- Job: the handle by which a user cranks a handwheel. It must spin freely in the hand.
- It turns on a steel shoulder screw that stands on the wheel: shoulder 10 mm across and 50 mm long, head 16 mm across and 7 mm high.
- Datum is the top of the washer at the screw's foot. The screw head starts 50 mm above it. The washer is 16 mm across.
- The head must not touch the user's palm.
- Load: about 40 N sideways from one hand, at walking-pace cranking.
- Surroundings: dry workshop, wood dust, no regular oiling.
- 400 a year, one per machine.

The grip rubs on a steel screw in dust and nobody will oil it, so I use acetal, which runs dry on steel. At 400 a year it is turned from bar and needs no mould.

The bore is 10.2 mm, which leaves 0.2 mm on the shoulder. From the foot to the floor of the head's well is 49.5 mm, against a 50 mm shoulder. The screw can therefore be tightened fully while the grip keeps 0.5 mm of end play.

The well is 16.5 mm wide and 16 mm deep. In a grip 65.5 mm long it sinks the 7 mm head about 9 mm below the end, away from the palm.

Outside, the grip widens from 16 to 21 mm towards its free end, so a hand does not slide off. The foot is 14 mm across and stays inside the washer. The end is bevelled where the palm meets it.

CAD program (CadQuery, mm):

```python
"""Grip."""

import cadquery as cq

grip_l = 65.5
grip_shoulder = 50
grip_bore = 10.2
grip_well = 16.5

grip_profile = [(7, 0), (7, 7), (8, 8), (10.5, 40), (10.5, grip_l - 1.5), (9, grip_l)]

result = (
    cq.Workplane("XZ")
    .polyline([(0, 0), *grip_profile, (0, grip_l)])
    .close()
    .revolve(360, (0, 0, 0), (0, 1, 0))
    .faces(">Z")
    .workplane()
    .cboreHole(grip_bore, grip_well, grip_l - grip_shoulder + 0.5)
)
```
